Background: the underside of a very small servo has to be closed over its motor's end and its circuit board. Heights are from the outer bottom, x from the middle.

Requirements:
- Meets a case of 20.0 x 8.75 mm at height 4.8. The case has 1.15 mm holes right through at (±8.7, ±3.1); the fixings should also reach the lid above the case, which has 0.85 mm screw pilots at (8.7, -3.1) and (-8.7, 3.1) only.
- A motor hangs in at x = 6.05: 6.0 across down to 2.0, then a 5.4 end cap down to 1.2, or 1.1 on the longest motor.
- A board, 6.7 wide, from x = -8.85 to 1.9, rests with its underside at 4.8. Its two corners at the -x end are cut away round the case's holes, to x = -7.7 and y = ±2.1. Support its long edges.
- A flat lead of three 0.9 mm cores leaves at the -x end; a 2.8 mm wide tongue on the case comes down on it to 1.75.
- Nothing may stand outside the case's outline or below the bottom.
- Dry indoor use, 500,000 pieces a year.

A shallow ABS tray does this, injection moulded and parted at its rim, with a 1.05 mm floor.

The motor decides the depth. Its bay is stepped: 6.15 mm across for the can, then 5.55 for the end cap, down to the floor. The usual motor clears the floor by 0.15 mm and the longest by 0.05, so the floor can hardly be thicker.

Four ribs rise to the rim and carry the board's long edges. The lead leaves through a slot 3.0 mm wide, open at the top, so the ribbon is laid in rather than threaded and the tool needs no side slide. The case's tongue fills the slot with 0.1 mm each side.

Two opposite corners take long 1.0 mm screws that reach the lid. Their heads sit in recesses 1.5 mm deep, so nothing stands below the bottom. The other two corners have pegs 1.0 mm across and 1.2 mm high with three crush ribs each, which centre the tray in the case's holes.

CAD program (CadQuery, mm):

```python
"""Bottom cover."""

import math
import cadquery as cq

CASE_L, CASE_W = 20.0, 8.75
WALL = 1.05
DRAFT = 0.6  # degrees
CORNER_R, EDGE_R, INSIDE_R, LEAD_IN = 0.3, 0.15, 0.25, 0.1
SEAM_Z = 4.8
DIMPLE_D = 3.5
PIP_D = 1.2
RING_X, RING_D, RING_W, RING_DEPTH = 1.4, 6.8, 0.6, 0.1  # ring round the dimple in the bottom
CORNER_X, CORNER_Y = 8.7, 3.1
SCREW_CORNERS = [(CORNER_X, -CORNER_Y), (-CORNER_X, CORNER_Y)]
PEG_CORNERS = [(CORNER_X, CORNER_Y), (-CORNER_X, -CORNER_Y)]
CORNER_HOLE_D = 1.15
PEG_H = 1.2  # locating pegs; each centres in its corner hole on three crush ribs
BOTTOM_POST_R = 1.3
HEAD_RECESS_R, HEAD_RECESS_H = 1.0, 1.5
SLOT_W = 3.0
SHARED_CENTRES = 4.4  # of the last three meshes in the servo's gear train, which here only gives the motor's x
MESH_CENTRES = (3.2, 4.05)  # of the first two meshes
OUTPUT_X = -5.6
PIN_B_X = OUTPUT_X + SHARED_CENTRES
PIN_A_X = PIN_B_X + MESH_CENTRES[1]
MOTOR_X = PIN_A_X + MESH_CENTRES[0]
SEAT_PLAY = 0.15
RIB_R = 0.2
MOTOR_D = 6.0
MOTOR_L = 9.6
END_CAP_D = 5.4
END_CAP_H = 0.8
SEAT_Z = 10.8  # the motor's front face
RIB_XS, RIB_W, RIB_Y = (-7.75, 1.0), 0.8, 2.9  # ribs that trap the board


def lean(height):
    """How far a drafted wall moves over that height."""
    return height * math.tan(math.radians(DRAFT))


def drafted(outline, start, end):
    """The outline extruded from height start to height end, narrowing by the mould's draft."""
    return cq.Workplane("XY", origin=(0, 0, start)).placeSketch(outline).extrude(end - start, taper=DRAFT)


def cone(bottom_r, top_r, height, x=0.0, z=0.0):
    return cq.Workplane(obj=cq.Solid.makeCone(bottom_r, top_r, height, cq.Vector(x, 0, z)))


def room_outline(post_r):
    """The inside of a case part at its seam."""
    x, y = CASE_L / 2 - WALL, CASE_W / 2 - WALL
    # where the corner posts meet the walls, and the middle of their arcs
    post_x = CORNER_X - math.sqrt(post_r**2 - (y - CORNER_Y) ** 2)
    post_y = CORNER_Y - math.sqrt(post_r**2 - (x - CORNER_X) ** 2)
    mid_x, mid_y = CORNER_X - post_r * math.sqrt(0.5), CORNER_Y - post_r * math.sqrt(0.5)
    room = (
        cq.Workplane("XY")
        .moveTo(x, post_y)
        .threePointArc((mid_x, mid_y), (post_x, y))
        .lineTo(-post_x, y)
        .threePointArc((-mid_x, mid_y), (-x, post_y))
        .lineTo(-x, -post_y)
        .threePointArc((-mid_x, -mid_y), (-post_x, -y))
        .lineTo(post_x, -y)
        .threePointArc((mid_x, -mid_y), (x, -post_y))
        .close()
    )
    return cq.Sketch().face(room.val()).vertices().fillet(INSIDE_R + LEAD_IN)


def rib_outline():
    reach = CASE_W / 2 - WALL / 2 - RIB_Y
    return (
        cq.Sketch()
        .push([(x, side * (RIB_Y + reach / 2)) for x in RIB_XS for side in (-1, 1)])
        .rect(RIB_W, reach)
        .reset()
    )


def peg():
    """Stands on z = 0; its ribs reach the hole's size at the root and fade into the shank."""
    part = (
        cq.Workplane("XY")
        .circle((CORNER_HOLE_D - SEAT_PLAY) / 2)
        .extrude(PEG_H)
        .faces(">Z")
        .edges()
        .chamfer(2 * LEAD_IN)
    )
    rib = cone(RIB_R, RIB_R / 2, PEG_H - 2 * LEAD_IN, x=CORNER_HOLE_D / 2 - RIB_R)
    for angle in (60, 180, 300):
        part = part.union(rib.rotate((0, 0, 0), (0, 0, 1), angle))
    return part


rim = cq.Sketch().rect(CASE_L, CASE_W).vertices().fillet(CORNER_R)
cover = drafted(rim, SEAM_Z, 0).faces("<Z").edges().fillet(EDGE_R)

# tray, with the ribs that carry the board
tray = drafted(room_outline(BOTTOM_POST_R), SEAM_Z, WALL).faces("<Z").edges().fillet(INSIDE_R)
cover = cover.cut(tray.cut(drafted(rib_outline(), WALL, SEAM_Z)))

# bays for the motor's can and, down to the floor, for its end cap
for d, z in ((MOTOR_D, SEAT_Z - MOTOR_L + END_CAP_H - 2 * LEAD_IN), (END_CAP_D, WALL)):
    radius, depth = (d + SEAT_PLAY) / 2, SEAM_Z - z
    cover = cover.cut(cone(radius, radius + lean(depth), depth, MOTOR_X, z))

# ring and dimple in the bottom
cover = (
    cover.cut(cone(RING_D / 2, RING_D / 2 - RING_DEPTH, RING_DEPTH, RING_X))
    .union(cone(RING_D / 2 - RING_W, RING_D / 2 - RING_W + RING_DEPTH, RING_DEPTH, RING_X))
    .cut(cone(DIMPLE_D / 2, DIMPLE_D / 2 - RING_DEPTH, RING_DEPTH, RING_X))
    .union(cone(PIP_D / 3, PIP_D / 2, RING_DEPTH, RING_X))
)

# slot for the lead
slot = cq.Sketch().push([(-CASE_L / 2, 0)]).rect(4 * WALL, SLOT_W).reset()
cover = cover.cut(drafted(slot, SEAM_Z, WALL))

# screw holes with their corner recesses, and pegs
recesses = (
    cq.Sketch()
    .push([(x + math.copysign(HEAD_RECESS_R, x), y + math.copysign(HEAD_RECESS_R, y)) for x, y in SCREW_CORNERS])
    .rect(4 * HEAD_RECESS_R, 4 * HEAD_RECESS_R)
    .reset()
    .vertices()
    .fillet(HEAD_RECESS_R)
)
cover = cover.cut(drafted(recesses, 0, HEAD_RECESS_H))
cover = cover.cut(cq.Workplane("XY").pushPoints(SCREW_CORNERS).circle(CORNER_HOLE_D / 2).extrude(SEAM_Z))
for x, y in PEG_CORNERS:
    cover = cover.union(peg().translate((x, y, SEAM_Z)))

result = cover
```
